Behind a welding robot's base, this box gathers the supplies and houses a sensor board, at IP54 among spatter; 500 a year. Heights are from the base's underside, depths from its flat rear pad and x from the middle: the pad has M6 threads at x ±56, heights 28 and 172, and cables arrive through a frame, which earths their screens on the box, with a 65 × 35 mm cut-out at x −3, height 63. The +x wall takes a power socket with a cut-out 35 wide and 65 high (depth 84, height 128), fine-threaded fittings of 16 mm (106, 56) and 12 mm (84, 32) and an M4 earth stud (34, 165); the −x wall takes threads of 16, 12 and 20 mm at depth 88, heights 150, 110 and 50; the 168 × 70 mm board stands on M3 posts at x ±79, height 143 ±30, and a separate lid closes top, bottom and rear. Four M4 screws hold the frame and four the power socket, 83 mm apart along the cut-out and 32 mm across it.

Nearly everything on this box screws into its walls, so the threads set the thickness. In 4 mm sheet a fitting with 1 mm pitch gets four full turns, and M3 and M4 hold without nuts.

I laser cut one blank and fold it four times into a hat section, 170 mm high. The drawn steel, DC01, is cold rolled and normally ends at 3 mm, so the 4 mm blank must be ordered in pickled hot-rolled DD11. Its floor lies on the pad, the side walls stand 224 mm apart outside, and two flanges turn outward at 133 mm depth. The walls leave 24 mm beside each end of the board.

The lid's four M4 threads are in the flanges, at x ±127. They lie outside the walls, so the lid's screws make no hole into the closed room. The box is painted, but its threads and the seats of the frame, the earth stud and the board's posts must be masked: paint there would cut off the earth.

The model, in CadQuery:

```python
"""Connector box.

x from the middle, z up from the base's underside, y backward from the robot's upright turning axis: the pad is at y = 152, so a depth is y - 152.
"""

import cadquery as cq

CLEAR = {6: 6.6}
PAD_Y = 152
BOX_HALF, BOX_BACK, BOX_LOW, BOX_HIGH = 112, 285, 16, 186
BOX_T, BOX_R = 4, 4  # inside bend radius
BOX_FLANGE, BOX_SCREW_X = 136, 127
BOX_FIX_X, BOX_FIX_Z = 56, (28, 172)
BOARD_HOLE_X, BOARD_HOLE_Y, BOARD_Z = 79, 30, 143
MOTOR_SOCKET_Y, MOTOR_SOCKET_Z = 236, 128
MOTOR_SOCKET_CUT, MOTOR_SOCKET_HOLES = (35, 65), (32, 83)  # heavy-duty housing, size 10 B, with 6 x 7 crimp contacts
CABLE_ENTRY_X, CABLE_ENTRY_Z = -3, 63  # on the same cut-out, size 10 B
SOCKETS = {"M12 socket": 12, "M17 socket": 16, "Feeder socket": 16, "M23 socket": 20, "Gas socket": 12, "Weld socket": 20}
BOX_SOCKETS = {"data": ("M17 socket", -1, 240, 150), "probe": ("M12 socket", -1, 240, 110), "feed": ("Feeder socket", 1, 258, 56), "gas": ("Gas socket", 1, 236, 32),
               "weld": ("Weld socket", -1, 240, 50)}


def corners(x, y, half_x, half_y):
    return [(x + a * half_x, y + b * half_y) for a, b in ((1, 1), (-1, 1), (-1, -1), (1, -1))]


BOX_SCREWS = [(s * BOX_FIX_X, z) for s in (1, -1) for z in BOX_FIX_Z]
BOX_COVER_SCREWS = [(s * BOX_SCREW_X, z) for s in (1, -1) for z in BOX_FIX_Z]
BOARD_POSTS = corners(0, BOARD_Z, BOARD_HOLE_X, BOARD_HOLE_Y)
EARTH_SCREW = (186, 165)
MOTOR_SOCKET_SCREWS = corners(MOTOR_SOCKET_Y, MOTOR_SOCKET_Z, MOTOR_SOCKET_HOLES[0] / 2, MOTOR_SOCKET_HOLES[1] / 2)
ENTRY_SCREWS = corners(CABLE_ENTRY_X, CABLE_ENTRY_Z, MOTOR_SOCKET_HOLES[1] / 2, MOTOR_SOCKET_HOLES[0] / 2)

inner = BOX_HALF - BOX_T
floor = PAD_Y + BOX_T
rim = BOX_BACK - BOX_T
bend = BOX_R + BOX_T  # outside bend radius

# Folded sheet: one half of the section, mirrored
box = (
    cq.Workplane("XY", origin=(0, 0, BOX_LOW))
    .moveTo(0, PAD_Y)
    .lineTo(BOX_HALF - bend, PAD_Y)
    .tangentArcPoint((BOX_HALF, PAD_Y + bend), relative=False)
    .lineTo(BOX_HALF, rim - BOX_R)
    .tangentArcPoint((BOX_HALF + BOX_R, rim), relative=False)
    .lineTo(BOX_FLANGE, rim)
    .lineTo(BOX_FLANGE, BOX_BACK)
    .lineTo(inner + bend, BOX_BACK)
    .tangentArcPoint((inner, BOX_BACK - bend), relative=False)
    .lineTo(inner, floor + BOX_R)
    .tangentArcPoint((inner - BOX_R, floor), relative=False)
    .lineTo(0, floor)
    .mirrorY()
    .extrude(BOX_HIGH - BOX_LOW)
)

# Wall on the pad
entry = (
    cq.Workplane("XZ", origin=(CABLE_ENTRY_X, floor, CABLE_ENTRY_Z))
    .rect(MOTOR_SOCKET_CUT[1], MOTOR_SOCKET_CUT[0])
    .extrude(BOX_T)
    .edges("|Y")
    .fillet(2)
)
wall_plane = cq.Workplane("XZ", origin=(0, floor, 0))
box = (
    box.cut(entry)
    .cut(wall_plane.pushPoints(ENTRY_SCREWS).circle(4 / 2).extrude(BOX_T))  # M4
    .cut(wall_plane.pushPoints(BOX_SCREWS).circle(CLEAR[6] / 2).extrude(BOX_T))
    .cut(wall_plane.pushPoints(BOARD_POSTS).circle(3 / 2).extrude(BOX_T))  # M3
)

# Flanges
box = box.cut(cq.Workplane("XZ", origin=(0, BOX_BACK, 0)).pushPoints(BOX_COVER_SCREWS).circle(4 / 2).extrude(BOX_T))  # M4

# Side walls
motor_socket = (
    cq.Workplane("YZ", origin=(inner, MOTOR_SOCKET_Y, MOTOR_SOCKET_Z))
    .rect(*MOTOR_SOCKET_CUT)
    .extrude(BOX_T)
    .edges("|X")
    .fillet(2)
)
side_screws = (
    cq.Workplane("YZ", origin=(inner, 0, 0))
    .pushPoints(MOTOR_SOCKET_SCREWS + [EARTH_SCREW])
    .circle(4 / 2)  # M4
    .extrude(BOX_T)
)
box = box.cut(motor_socket).cut(side_screws)
for kind, wall, y, z in BOX_SOCKETS.values():
    middle = wall * (BOX_HALF - BOX_T / 2)
    box = box.cut(cq.Workplane("YZ", origin=(middle, y, z)).circle(SOCKETS[kind] / 2).extrude(BOX_T / 2, both=True))  # fine threads

result = box
```
